This is the face that presses on top of a filled bag while a robot carries it. A cylinder pushes it down with 230 N.

Above it lies a flat beam, 200 mm long and 40 mm wide, centred on your piece, with holes for M6 screws 89 mm either side of the centre. A rim of 8 mm stainless rod will be welded on top, along whatever outline you choose, to stiffen it.

From the centre, the bag reaches 251 mm one way and 398 mm the other. Across, keep within 35 mm of the centre line. The bags are paper or woven plastic with abrasive dust on them. The surface must not rust, shed paint or cut a bag. Make it for 160 a year.

I spread the push over a long strip, 502 x 50 mm, whose half length just reaches the bag's nearer end. Over about 24,000 mm² the pressure is under 10 kPa. The ends are full half circles, so there is no corner to cut a bag. The edges still could, as the laser leaves them square and sharp. So all the lower edges, those of the four 12 mm holes too, have a radius of 0.5 mm.

The material is 304 stainless, 2 mm thick. It needs no coating and welds readily to the stainless rim.

By itself the sheet would be too limp. It reaches 151 mm past the beam, and its share of the push bends it with 69 N x 75 mm = 5.2 N m. On 50 x 2 mm that is 156 MPa, and the end would sag by about 5 mm. The rim takes this over, so thicker sheet is not needed.

The outline, the two 6.6 mm screw holes and four 12 mm holes near the ends are cut by laser in one go. A machine with abrasive brushes then rounds the lower edges, before the rim is welded on. The piece stays flat, without a fold. It is pickled and passivated after the rim is welded on, as the heat of welding would otherwise leave spots that rust.

The part in build123d (millimetres):

```python
"""Shoe plate."""

from build123d import *

CLEARANCE = {3: 3.4, 4: 4.5, 5: 5.5, 6: 6.6, 8: 9, 10: 11, 12: 13.5}
SHOE_SCREW_Y = 89
SHOE_L = 502
SHOE_W = 50
SHOE_T = 2
SHOE_EYE_D = 12
SHOE_EYE = (13, 228)
SHOE_EDGE_R = 0.5  # keeps the lower edges from cutting the bag


def shoe_outline():
    with BuildSketch() as outline:
        SlotOverall(SHOE_L, SHOE_W, rotation=90)
        with GridLocations(2 * SHOE_EYE[0], 2 * SHOE_EYE[1], 2, 2):
            Circle(SHOE_EYE_D / 2, mode=Mode.SUBTRACT)
        with GridLocations(0, 2 * SHOE_SCREW_Y, 1, 2):
            Circle(CLEARANCE[6] / 2, mode=Mode.SUBTRACT)
    return outline.sketch


outline = shoe_outline()
with BuildPart() as part:
    extrude(outline, SHOE_T)
    fillet(part.edges().group_by(Axis.Z)[0], SHOE_EDGE_R)  # z = 0 presses on the bag

result = part.part
```
